- Datum: rear face of a spray gun's body on the needle's axis, x forward.
- The bush carries the paint knob and guides the needle's rear end.
- Body: M10 x 1, threaded 13 mm deep.
- Knob: aluminium, internal thread M12 x 1. Its mouth has a plain recess, 12.7 mm wide and 4.5 deep. The mouth stands at x = -8 with the paint fully open and screws 3.5 mm forward. The thread reaches back to x = -23.5.
- Needle: a collar 5.9 mm across and 4.5 long lies at x = 3.5 to 8 and moves 3.5 mm back. A 5.4 mm spring pushes on it from behind. For cleaning, the needle and its collars are drawn out to the rear with the bush in place.
- Load: a hard pull on the trigger drives the needle against the knob with 443 N.
- Yearly need: 30.

Everything on the needle must come out through this piece, so its bore is 6 mm from end to end. That passes the 5.9 collar and guides it with 0.05 mm of play a side.

An aluminium knob turns on the rear thread for years. Brass C360, nickel plated, runs well against it and cuts easily; each thread is turned in its own chucking.

The M12 thread reaches back to x = -18, which leaves 5.5 turns engaged with the paint fully open. A plain 12.5 mm land ahead of it runs into the knob's recess as the knob is screwed in. In front, about 10 mm of M10 thread holds the bush in the body.

The weakest section is the M10 relief, 8.6 mm outside and 6 inside: 443 N over 30 mm² is 15 MPa. A 17 mm collar seats on the body's face and has flats 15 mm apart for a spanner.

CAD program (FreeCAD, mm):

```python
"""Needle bush, turned about z: z here is the brief's x, with 0 on the body's rear face."""

import FreeCAD as App
import Part
from FreeCAD import Vector

BUSH_REAR, BUSH_FRONT, BUSH_BORE, BUSH_FLATS = -18, 12, 6, 15
BUSH_OUTSIDE = [(5.4, BUSH_REAR), (6, BUSH_REAR + 0.6), (6, -8.5), (6.25, -8.5), (6.25, -2), (8.1, -2), (8.5, -1.6), (8.5, 0), (5, 0), (5, BUSH_FRONT - 0.6), (4.4, BUSH_FRONT)]
BUSH_RELIEFS = [(5.3, -10.1, 1.6), (4.3, 0, 1.6)]


def turned(outside, inside):
    """Revolves the section between an outer profile and a plain bore of that diameter."""
    corners = [*outside, (inside / 2, outside[-1][1]), (inside / 2, outside[0][1])]
    points = [Vector(0, r, z) for r, z in corners]
    face = Part.Face(Part.makePolygon(points + points[:1]))
    return face.revolve(Vector(0, 0, 0), Vector(0, 0, 1), 360)


def groove(root, start, width):
    return turned([(root + 10, start), (root + 10, start + width)], 2 * root)


bush = turned(BUSH_OUTSIDE, BUSH_BORE)
for relief in BUSH_RELIEFS:
    bush = bush.cut(groove(*relief))
bush = bush.common(Part.makeBox(40, BUSH_FLATS, 60, Vector(-20, -BUSH_FLATS / 2, -30)))  # spanner flats

result = bush.removeSplitter()
Part.show(result)
```
